In a walking toy, a crank on each side rocks the front leg through this link. The child hangs it on the crank pin, then snaps the leg into it.

- Crank pin: a 4.6 mm journal that turns endlessly in the link at 75 rpm, dry.
- Leg pin: 3 mm, split, with snap barbs. It rocks through about 30° and needs a seat 2 mm long.
- Distance between the two pins: 19.4 mm.
- Room across the link at the crank: 2.4 mm, between the crank's disc and the next link on the same pin.
- Load: a slipping clutch limits the crank to 9.5 mN m at 3 mm radius, so 3.2 N push or pull at mid-stroke.
- It should fit either side of the toy and either way round.
- 200,000 a year are needed.

At 3.2 N strength hardly matters: the 3.4 × 2 mm bar sees 3.2 / 6.8 = 0.5 MPa. Wear, free running and handling by a child set the shape instead.

Acetal runs dry on a moulded pin, so the eyes need no bushes. Both have 0.2 mm of play: 4.8 mm on the crank journal and 3.2 mm on the leg pin. Round them the link widens to 7.6 and 6.6 mm, which leaves walls of 1.4 and 1.7 mm. Radii of 2 mm lead from eyes to bar.

A thickness of 2 mm leaves 0.4 mm in the gap, shared between its two sides. The link is flat and symmetrical about its middle plane, so one piece fits left and right. It comes from a plain open-and-shut mould, parted at half thickness, and its outer edges are rounded by 0.3 mm.

The part in build123d (millimetres):

```python
"""Front link."""

from build123d import *

PLAY = 0.2  # in moulded pivots, on diameter and endwise
LEG_PIN_D = 3
JOURNAL_D = 4.6  # of the crank pin, under the links
LINK_T, EYE_D, CRANK_EYE_D = 2, 6.6, 7.6
FRONT_LINK, FRONT_LINK_W = 19.4, 3.4

with BuildPart() as link:
    with BuildSketch(Plane.YZ) as outline:
        Circle(CRANK_EYE_D / 2)
        Rectangle(FRONT_LINK, FRONT_LINK_W, align=(Align.MIN, Align.CENTER))
        with Locations((FRONT_LINK, 0)):
            Circle(EYE_D / 2)
        fillet([v for v in outline.vertices() if 1 < v.X < FRONT_LINK - 1 and abs(v.Y) > 1], 2)
        Circle((JOURNAL_D + PLAY) / 2, mode=Mode.SUBTRACT)
        with Locations((FRONT_LINK, 0)):
            Circle((LEG_PIN_D + PLAY) / 2, mode=Mode.SUBTRACT)
    extrude(amount=LINK_T / 2, both=True)
    fillet([e for face in link.faces().filter_by(Plane.YZ) for e in face.outer_wire().edges()], 0.3)

result = link.part
```
